Please design the rear left frame plate of a combat robot. Places are u/v: mm forward and up from the floor under the rear axle. The deck line rises 10.3° from 0/71.

- Front plate, 12.7 thick, flush: its 5.5 mm inner tongue reaches 17 behind a 128° seam through 198.9/72.9, up to 177.3/100.4. M6 at 176.1/88.1, 190.3/70, 203.2/53.4, 216.7/38.6; 6 mm dowels at 183.2/79, 220.8/28.5.
- Axle: M6, 8 mm shoulder sunk 1.7, 0/44.45.
- Gearbox inside, 8.4 N m: 20 mm pilot, 119.2/58.5; two M4 on 30, parallel to deck.
- Rear wall from u −24.5, 6.35 thick: notch v 32.7–45.3; M4 at v 21/55.
- Underside v 9.5: M4 at u −10/28/51.5/68.5/98/148/181/198/216.
- Armour strip, 46 × 4: starts 89.5 along deck, 2.5 below; M4 8 from its edges.
- Lid: M4 at 2/158 along deck.

Side ram 400 N. One yearly.

The plate ties several neighbours together, so it needs depth for threads in its edges as well as stiffness. I take 12.7 mm 7075-T6, laser-cut, then milled on both faces, with the edge holes drilled in a jig.

The gearbox's 8.4 N m puts 280 N on each of its two screws, 30 mm apart, which this plate carries easily. Pockets 9.5 mm deep therefore leave 3.2 mm webs where nothing is fastened, and a window opens the rear.

At the lap I recess the inner face by 5.5 mm for the tongue and keep 7.2 mm outside for the M6 threads. The cut edge stops 0.3 mm short of the seam, so only the dowels locate the joint.

Over the armour strip the top edge rises by a 4.8 mm pad. That puts 7.2 mm of metal above the slot, deeper than the 4.5 mm countersinks. A tenon enters the rear wall's notch and backs up its screws.

The part in FreeCAD (millimetres):

```python
"""Left rail. x and y are u and v; z = 0 is the inner face and z = -12.7 the outer one.

rail() draws it with z outward, and the last step mirrors it. The upright is the front plate, and the upper support is the armour strip.
"""

import math
import FreeCAD as App
import Part
from FreeCAD import Vector

PITCH = {3: 0.5, 4: 0.7, 5: 0.8, 6: 1.0, 8: 1.25}
TAP_DRILL = {3: 2.5, 4: 3.3, 5: 4.2, 6: 5.0, 8: 6.8}
CLEARANCE = {3: 3.4, 4: 4.5, 5: 5.5, 6: 6.6}
SINK = 2.24  # ISO 10642 head, in diameters
LEAD_IN = 0.4
PLATE = 12.7
REAR_D = 88.9
REAR_AXLE = (0, REAR_D / 2)
GEARBOX = (119.2, 58.5)
MOTOR = (176, 55)
BELLY, SKID = 9.5, 5.5
DECK_V, DECK_ANGLE = 71, 10.3
SLANT_ANGLE = 128


def polar(radius, angle, centre=(0, 0)):
    return (centre[0] + radius * math.cos(math.radians(angle)), centre[1] + radius * math.sin(math.radians(angle)))


def deck(along, above=0):
    return polar(above, DECK_ANGLE + 90, polar(along, DECK_ANGLE, (0, DECK_V)))


def deck_at(u, above=0):
    return (u, DECK_V + u * math.tan(math.radians(DECK_ANGLE)) + above / math.cos(math.radians(DECK_ANGLE)))


def slant(up, ahead):
    return polar(ahead, SLANT_ANGLE - 90, polar(up, SLANT_ANGLE, MOTOR))


def crossing(a, b, c, d):
    """Where the line through a and b meets the line through c and d."""
    t = ((c[0] - a[0]) * (d[1] - c[1]) - (c[1] - a[1]) * (d[0] - c[0])) / ((b[0] - a[0]) * (d[1] - c[1]) - (b[1] - a[1]) * (d[0] - c[0]))
    return (a[0] + t * (b[0] - a[0]), a[1] + t * (b[1] - a[1]))


def slant_at(v, ahead):
    return crossing(slant(0, ahead), slant(1, ahead), (0, v), (1, v))


def slant_on_deck(ahead, above=0):
    return crossing(slant(0, ahead), slant(1, ahead), deck(0, above), deck(1, above))


RAIL_REAR = -24.5
PAD_H = 4.8
REAR_PAD, FRONT_PAD = (81, 145), (171, 249)
BEAM = 16  # from the deck to the window and the front outer pocket
RAIL_WINDOW_U, RAIL_WINDOW_V = (35, 77), 23.5
TENON_V = (33, 45)
WALL_T = 6.35
KEEL_U = (165, 173.5)
POCKET_U, POCKET_V, POCKET_AHEAD, POCKET_DEPTH, POCKET_CORNER, POCKET_FILLET = (140, 190), 25, 9, 9.5, 4.5, 3
BOSS_R, BOSS_HOLE, PLAIN_DEPTH = 17, 16, 9.5
REAR_POCKET = [(9, 24), (31, 24), deck_at(31, -9), deck_at(9, -9)]  # in the outer face, beside the rear wheel
GEARBOX_POCKET = [(82, 25), (135, 25), (135, 37), (97, 37), (97, 64), (82, 64)]  # in the rails' inner faces
SEAM, LAP_EDGE, LAP_TOP, LAP_CORNER, LAP_PLAY, LAP_T = 29, 12, 35, 6.5, 0.3, 5.5  # lap of rail and upright
RAIL_FRONT = SEAM - LAP_PLAY  # the rail's cut edge stays clear of the upright, so that only the dowels locate the lap
LAP_SCREWS = [slant(up, 20.5) for up in (26, 3, -18)]
LAP_DOWELS = [slant(14.5, 20.5), slant(-48.5, 19)]
DOWEL_SEAT = 5.98
TENSIONER_STUD = slant(-38, 22)  # its screw is the fourth of the lap
COVER_HOLES = (2, 158)
GEARBOX_PILOT, GEARBOX_PCD = 20, 30
GEARBOX_SCREWS = [polar(GEARBOX_PCD / 2, DECK_ANGLE + a, GEARBOX) for a in (0, 180)]
WALL_SCREWS_V = (21, 55)
FLOOR_SCREWS_U = (-10, 28, 98, 148, 216)
STRIP_T = 4
STRIP_DROP = 2.5
SLOT_PLAY = 0.1
REAR_SUPPORT = (89.5, 46)
SUPPORT_EDGE = 8
LOW_SUPPORTS_U = (60, 189.5)
LOW_SCREW_SPAN = 17
AXLE_D = 8
AXLE_SINK = 1.7


def arc(centre, start, end):
    """Three points of the short arc from start to end."""
    middle = ((start + end) * 0.5 - centre).normalize() * (start - centre).Length
    return [start, centre + middle, end]


def corner_arc(before, corner, after, radius):
    """Three points of the arc that rounds a corner between two straight lines."""
    corner = Vector(*corner)
    back = (Vector(*before) - corner).normalize()
    on = (Vector(*after) - corner).normalize()
    half = back.getAngle(on) / 2
    centre = corner + (back + on).normalize() * (radius / math.sin(half))
    reach = radius / math.tan(half)
    return arc(centre, corner + back * reach, corner + on * reach)


def outline_face(pieces):
    """A face bounded by points and three-point arcs, with straight lines between them."""
    edges = []
    for piece, following in zip(pieces, pieces[1:] + pieces[:1]):
        if len(piece) == 3:
            edges.append(Part.Arc(*piece).toShape())
        if (following[0] - piece[-1]).Length > 1e-6:
            edges.append(Part.LineSegment(piece[-1], following[0]).toShape())
    return Part.Face(Part.Wire(edges))


def rounded(corners):
    """A polygon whose corners are (x, y) or (x, y, radius)."""
    pieces = []
    for before, corner, after in zip(corners[-1:] + corners[:-1], corners, corners[1:] + corners[:1]):
        if len(corner) > 2:
            pieces.append(corner_arc(before[:2], corner[:2], after[:2], corner[2]))
        else:
            pieces.append([Vector(*corner)])
    return outline_face(pieces)


def bore(at, along, d, depth):
    return Part.makeCylinder(d / 2, depth, Vector(*at), Vector(*along))


def sink(at, along, d, angle=90):
    """A countersink, d across at the face."""
    return Part.makeCone(d / 2, 0, d / 2 / math.tan(math.radians(angle / 2)), Vector(*at), Vector(*along))


def tapped(at, along, size, depth):
    """A blind thread, and the tap drill's hole that runs three pitches on."""
    return [bore(at, along, size, depth), bore(at, along, TAP_DRILL[size], depth + 3 * PITCH[size])]


def through(places, d):
    return [bore((x, y, -30), (0, 0, 1), d, 130) for x, y in places]


def seat(at, along, d, depth):
    """A bore with a lead-in."""
    return [bore(at, along, d, depth), lead_in(at, along, d)]


def lead_in(at, along, d):
    return Part.makeCone(d / 2 + LEAD_IN, d / 2, LEAD_IN, Vector(*at), Vector(*along))


def pocket(outline, top, depth, radius):
    """A pocket with a filleted floor, as a solid to take away."""
    floor = top - depth
    room = outline.translated(Vector(0, 0, floor)).extrude(Vector(0, 0, depth))
    return room.makeFillet(radius, [e for e in room.Edges if e.CenterOfMass.z < floor + 0.01])


DECK_DOWN = (*polar(1, DECK_ANGLE - 90), 0)


def support_screws(support):
    """Where the two sunk screws of an upper support enter the pad."""
    start, width = support
    return [deck(start + width / 2 + k * (width / 2 - SUPPORT_EDGE), PAD_H) for k in (-1, 1)]


def support_slot(support):
    start, width = support
    end = start + width
    middle = -STRIP_DROP - STRIP_T / 2
    r = STRIP_T / 2 + SLOT_PLAY
    return outline_face([
        [Vector(*deck(start, middle + r)), Vector(*deck(start - r, middle)), Vector(*deck(start, middle - r))],
        [Vector(*deck(end, middle - r)), Vector(*deck(end + r, middle)), Vector(*deck(end, middle + r))]])


SUPPORT_THREAD = 22


def support_seat(support):
    """The slot for an upper support's end, and the two screw holes that cross it."""
    tools = [support_slot(support).extrude(Vector(0, 0, PLATE))]
    for u, v in support_screws(support):
        at = (u, v, PLATE / 2)
        tools += tapped(at, DECK_DOWN, 4, SUPPORT_THREAD)
        tools.append(bore(at, DECK_DOWN, CLEARANCE[4], PAD_H + STRIP_DROP + 1))
        tools.append(sink(at, DECK_DOWN, SINK * 4))
    return tools


def rail_edge_holes():
    """Tapped holes in a rail's edges: place, direction, size, depth."""
    low = [u + k * LOW_SCREW_SPAN / 2 for u in LOW_SUPPORTS_U for k in (-1, 1)]
    return ([((u, BELLY, PLATE / 2), (0, 1, 0), 4, depth) for places, depth in ((FLOOR_SCREWS_U, 9.8), (low, 9.2)) for u in places]
            + [((RAIL_REAR, v, PLATE / 2), (1, 0, 0), 4, 11) for v in WALL_SCREWS_V]
            + [((*deck(along), PLATE / 2), DECK_DOWN, 4, 8) for along in COVER_HOLES])


def rail_blank():
    blank = rounded([
        (RAIL_REAR, BELLY), (KEEL_U[0], BELLY), (KEEL_U[0], SKID), (KEEL_U[1], SKID), (KEEL_U[1], BELLY), slant_at(BELLY, RAIL_FRONT),
        slant_on_deck(RAIL_FRONT, PAD_H), deck(FRONT_PAD[0], PAD_H), deck(FRONT_PAD[0]), deck(REAR_PAD[1]), deck(REAR_PAD[1], PAD_H),
        deck(REAR_PAD[0], PAD_H), deck(REAR_PAD[0]), deck_at(RAIL_REAR),
        (RAIL_REAR, TENON_V[1]), (RAIL_REAR - WALL_T, TENON_V[1]), (RAIL_REAR - WALL_T, TENON_V[0]), (RAIL_REAR, TENON_V[0])])
    rear, front = RAIL_WINDOW_U
    window = rounded([(rear, RAIL_WINDOW_V, 3), (front, RAIL_WINDOW_V, 3), (*deck_at(front, -BEAM), 3), (*deck_at(rear, -BEAM), 3)])
    return blank.extrude(Vector(0, 0, PLATE)).cut(window.extrude(Vector(0, 0, PLATE)))


def rail_pocket():
    """The front outer pocket, which runs round the motor's boss."""
    rear, front = POCKET_U
    r = POCKET_CORNER
    reach = BOSS_R + r
    motor = Vector(*MOTOR)
    # centres of the two corners where the pocket's sides meet the boss
    low = Vector(front - r, MOTOR[1] - math.sqrt(reach ** 2 - (front - r - MOTOR[0]) ** 2))
    up = math.sqrt(reach ** 2 - (POCKET_AHEAD - r) ** 2)
    high = Vector(*slant(up, POCKET_AHEAD - r))
    low_touch = motor + (low - motor) * (BOSS_R / reach)
    high_touch = motor + (high - motor) * (BOSS_R / reach)
    rear_low, front_low = (rear, POCKET_V), (front, POCKET_V)
    front_top, rear_top = slant_on_deck(POCKET_AHEAD, -BEAM), deck_at(rear, -BEAM)
    return outline_face([
        corner_arc(rear_top, rear_low, front_low, r),
        corner_arc(rear_low, front_low, (front, MOTOR[1]), r),
        arc(low, Vector(front, low.y), low_touch),
        [low_touch, Vector(*polar(BOSS_R, 180, MOTOR)), high_touch],
        arc(high, high_touch, Vector(*slant(up, POCKET_AHEAD))),
        corner_arc(slant(0, POCKET_AHEAD), front_top, rear_top, r),
        corner_arc(front_top, rear_top, rear_low, r)])


def plain_pocket(corners):
    return rounded([(*corner, POCKET_CORNER) for corner in corners])


def lap_recess():
    """The part of the rail's thickness that the upright's tongue takes."""
    edge, top = LAP_EDGE - LAP_PLAY, LAP_TOP + LAP_PLAY
    return rounded([slant_at(BELLY - 1, edge), slant_at(BELLY - 1, SEAM + 1), slant(top, SEAM + 1), (*slant(top, edge), LAP_CORNER)])


def rail():
    tools = [
        pocket(rail_pocket(), PLATE, POCKET_DEPTH, POCKET_FILLET),
        plain_pocket(REAR_POCKET).translated(Vector(0, 0, PLATE)).extrude(Vector(0, 0, -PLAIN_DEPTH)),
        plain_pocket(GEARBOX_POCKET).extrude(Vector(0, 0, PLAIN_DEPTH)),
        lap_recess().extrude(Vector(0, 0, LAP_T))]
    tools += through([*LAP_SCREWS, TENSIONER_STUD, REAR_AXLE], 6)
    tools += through(LAP_DOWELS, DOWEL_SEAT)
    tools += seat((*REAR_AXLE, PLATE), (0, 0, -1), AXLE_D, AXLE_SINK)
    tools += through([GEARBOX], GEARBOX_PILOT)
    tools.append(lead_in((*GEARBOX, 0), (0, 0, 1), GEARBOX_PILOT))
    tools += through(GEARBOX_SCREWS, CLEARANCE[4])
    tools += through([MOTOR], BOSS_HOLE)
    tools += support_seat(REAR_SUPPORT)
    for hole in rail_edge_holes():
        tools += tapped(*hole)

    part = rail_blank()
    for tool in tools:
        part = part.cut(tool)
    return part.removeSplitter()


shape = rail()

result = shape.mirror(Vector(0, 0, 0), Vector(0, 0, 1))
Part.show(result)
```
